Eight countersunk M3 screws sit in a ring round each slim connection of a robot arm. Something has to hide them and keep fluid out, yet come off for service without tools.

- Seat: Ø69.5 and 9.3 mm wide. On one side is a shoulder of Ø72; on the other, the end face where the next link begins.
- Screw heads lie flush with the seat or below it.
- It is put on last, over the finished link.
- No load but its own grip; it must not creep off when wiped.
- Disinfectant daily, with a sterile drape sliding over it.
- Five connections in each arm, 250 pieces a year.

Grip without glue or a clip means a ring that is smaller than its seat. Silicone stretches over the link, returns, and stands disinfectant. Cut from tube, it needs no mould.

The bore is 66 mm on a seat of 69.5, a stretch of about 5 %. That is enough to hold it, and a fingernail can still lift it. A stretch of 2 % would do, but a bore of 68 mm can't be relied on for it: extruded silicone this wide is commonly held to ±2 mm, so that bore may come out at 70 and lie loose on the seat by 0.5 mm. From 66 mm the widest tube, at 68, still stretches by 2 %, and the tightest, at 64, by about 9 %.

It is 8.6 mm wide in a seat of 9.3, so it lies flat without being pinched between the shoulder and the next link. The outside is 70.5 mm before it is stretched, and the wall is 2.25 mm. On its seat the band stands about 1 mm proud of the Ø72 shoulder: a soft, low step for the drape, and an edge to take hold of.

CAD program (OpenSCAD, mm):

```openscad
// Small band.

$fn = 180;

eps = 0.01;

BAND_WALL = 2.25;

port_depth = 9;
band_bore = 66;  // the bore grips even when the tube is 2 mm wide of its size
band_width = port_depth + 0.3;

// A plain ring between two diameters.
module plain_ring(inner, outer, z0, z1) {
    translate([0, 0, z0])
        difference() {
            cylinder(d = outer, h = z1 - z0);
            translate([0, 0, -eps])
                cylinder(d = inner, h = z1 - z0 + 2 * eps);
        }
}

// Stretched over its seat, it stands about 1.7 mm higher than it is drawn
plain_ring(band_bore, band_bore + 2 * BAND_WALL, 0.2 - band_width, -0.5);
```
